The front of a patrol robot's base needs a cover above its scanner slot. With x forward from the wheel axis and z up from the ground, the cover runs from z = 216, the slot's upper edge, to the body's seam at z = 385, which is open by 0.8 mm. The scanner looks out at about z = 200, through a window of its own that ends at z = 213.6, so nothing may hang lower than the edge. The side skirts begin on a raked line from x = 226 at z = 216 to x = 179 at z = 385, about 230 to 238 mm from the centreline. Inside is a deck with its top at z = 313, whose front corners are at x = 292, 70 mm either side of centre. The cover is carried from that deck at the middle and near both ends. Expect knees, trolleys, rain and sun. Twelve are needed yearly.

I make the cover in one piece from side to side, so no upright joint faces the traffic or lets rain in over the scanner. The seam along its top stays open by 0.8 mm, and some rain can still run in there. It is 4 mm ABS, vacuum formed, trimmed and painted, which suits a dozen a year.

The front stands at about x = 316 and curves back through faceted corners to the skirts. That clears the deck's corners. The corners also open toward the rear, so the sheet pulls forward off its form. The raked side edges end before the flanks turn parallel to that pull, which keeps the form free of undercuts.

The lower edge is cut level at z = 216. It clears the scanner's window by 2.4 mm and its line of sight by about 16 mm. The upper edge is level at the body's seam.

The panel has no holes. It can be held from inside at three places, and the outer face stays clean for painting.

CAD program (CadQuery, mm):

```python
"""Nose."""

import cadquery as cq

WALL = 4  # formed panels
FAR = 500  # length of a through cut
SLOT_Z1 = 216
SEAM_Z = 385
SKIRT_Y = 247
TAIL_X = -326
SEW_SCALE = 0.001  # faces are sewn at this scale, so that gaps up to 0.001 mm close


def level(z, *points):
    """A row of a net that lies at one height."""
    return [(x, y, z) for x, y in points]


# The left half of the skin as a net of corner points: columns run from front to rear and rows upward.
# Each column and row has a blend length: a short one gives a crease, a long one a flowing curve.
BLENDS = (0, 90, 90, 30, 25, 25, 20, 8, 20, 45, 0)
BASE = [
    (0, level(25, (308, 0), (308, 45), (298, 108), (284, 146), (240, 200), (200, 217), (120, 221), (-216, 221), (-296, 168), (-316, 85), (-316, 0))),
    (18, level(108, (318, 0), (318, 45), (308, 108), (293, 148), (252, 212), (212, 238), (120, SKIRT_Y), (-244, SKIRT_Y), (-304, 186), (TAIL_X, 90), (TAIL_X, 0))),
    (20, level(SLOT_Z1, (316, 0), (316, 45), (305, 108), (290, 146), (252, 212), (212, 240), (120, SKIRT_Y), (-240, SKIRT_Y), (-302, 190), (TAIL_X, 90), (TAIL_X, 0))),
    (6, level(344, (315, 0), (315, 45), (302, 106), (287, 140), (239, 209), (195, 239), (120, SKIRT_Y), (-216, SKIRT_Y), (-297, 192), (TAIL_X, 90), (TAIL_X, 0))),
    (0, level(405, (311, 0), (311, 45), (298, 105), (283, 137), (233, 207), (188, 235), (120, 232), (-197, 232), (-287, 186), (-314, 90), (-314, 0)))]
NOSE = (0, 6)  # columns used
NOSE_EDGE = [(232, SLOT_Z1 - 16), (174, SEAM_Z + 20)]


def blended(lines, blends, used=(0, 99)):
    """Rounds the corners of parallel polylines alike: their Bezier points, and the index span of each straight or blend in use."""
    count = len(blends)
    steps, spans = [(0, 0)], []
    for k in range(count - 1):
        length = sum((line[k + 1] - line[k]).Length for line in lines) / len(lines)
        room = max(length, blends[k] + blends[k + 1])
        if k:
            steps += [(k, 0), (k, blends[k] / room)]
            spans += [(len(steps) - 3, len(steps))] * (used[0] <= k <= used[1])
        if blends[k] + blends[k + 1] < length:
            steps.append((k, 1 - blends[k + 1] / room))
            spans += [(len(steps) - 2, len(steps))] * (used[0] <= k + 0.5 <= used[1])
    return [[line[k] + (line[k + 1] - line[k]) * t for k, t in steps] for line in lines], spans


def surface(columns_used, depth):
    """The Bezier points of the net's surface, moved inward by depth, with their row and column spans."""
    rows, across = blended([[cq.Vector(*p) for p in row] for _, row in BASE], BLENDS, columns_used)
    columns, upward = blended(list(zip(*rows)), [blend for blend, _ in BASE])
    grid = list(zip(*columns))

    def moved(i, j):
        point, normals = grid[i][j], []
        for a, b in ((1, 1), (1, -1), (-1, 1), (-1, -1)):
            if 0 <= i + a < len(grid) and 0 <= j + b < len(grid[0]):
                up, along, diagonal = grid[i + a][j] - point, grid[i][j + b] - point, grid[i + a][j + b] - point
                folded = abs(point.y) + abs(up.y) + abs(along.y) < 1e-6
                normal = (along - up).cross(diagonal) if folded else along.cross(up)
                normals.append(normal.normalized() * (a * b))
        mean = sum(normals, cq.Vector(0, 0, 0))
        mean = cq.Vector(mean.x, mean.y if abs(point.y) > 1e-6 else 0, mean.z).normalized()
        return point - mean * (depth * len(normals) / sum(n.dot(mean) for n in normals))

    first_row, first_column = upward[0][0], across[0][0]
    points = [[moved(i, j) for j in range(first_column, across[-1][1])] for i in range(first_row, upward[-1][1])]
    return points, [(a - first_row, b - first_row) for a, b in upward], [(a - first_column, b - first_column) for a, b in across]


def bezier_point(points, t):
    """The point at t on a Bezier curve."""
    while len(points) > 1:
        points = [a + (b - a) * t for a, b in zip(points, points[1:])]
    return points[0]


def bezier_face(patch, count=20):
    """The face of a grid of Bezier points: ruled where one direction is straight, else a spline surface."""
    if len(patch) > 2 and len(patch[0]) == 2:
        patch = list(zip(*patch))
    if len(patch) == 2:
        return cq.Face.makeRuledSurface(*[cq.Edge.makeBezier(list(row)) for row in patch])
    steps = [i / (count - 1) for i in range(count)]
    lines = [[bezier_point(row, u) for row in patch] for u in steps]
    return cq.Face.makeSplineApprox(
        [[bezier_point(line, v) for v in steps] for line in lines], tol=1e-4, minDeg=3, maxDeg=8
    )


def between(outer, inner, upward, across):
    """The solid between two grids of Bezier points, with its right half."""
    patches = [[row[c:d] for row in grid[a:b]] for grid in (outer, inner) for a, b in upward for c, d in across]
    patches += [[outer[i][c:d], inner[i][c:d]] for i in (0, -1) for c, d in across]
    patches += [[[row[j] for row in grid[a:b]] for grid in (outer, inner)] for j in (0, -1) for a, b in upward]
    patches = [patch for patch in patches if any(abs(p.y) > 1e-6 for row in patch for p in row)]
    patches += [[[cq.Vector(p.x, -p.y, p.z) for p in row] for row in patch] for patch in patches]
    shell = cq.Shell.makeShell([bezier_face(patch).scale(SEW_SCALE) for patch in patches])
    return cq.Solid.makeSolid(shell.scale(1 / SEW_SCALE))


def skin(columns_used, wall=WALL):
    """A sheet of even wall that lies under the net's surface."""
    outer, upward, across = surface(columns_used, 0)
    return between(outer, surface(columns_used, wall)[0], upward, across)


def behind(edge):
    """The corners of all that lies behind a slanted edge in side view."""
    return [edge[0], edge[1], (-FAR, edge[1][1]), (-FAR, edge[0][1])]


band = (
    cq.Workplane("XY", origin=(0, 0, SLOT_Z1))
    .rect(2 * FAR, 2 * FAR)
    .extrude(SEAM_Z - SLOT_Z1)
)
rear = cq.Workplane("XZ").polyline(behind(NOSE_EDGE)).close().extrude(FAR, both=True)

result = cq.Workplane(obj=skin(NOSE)).intersect(band).cut(rear)
```
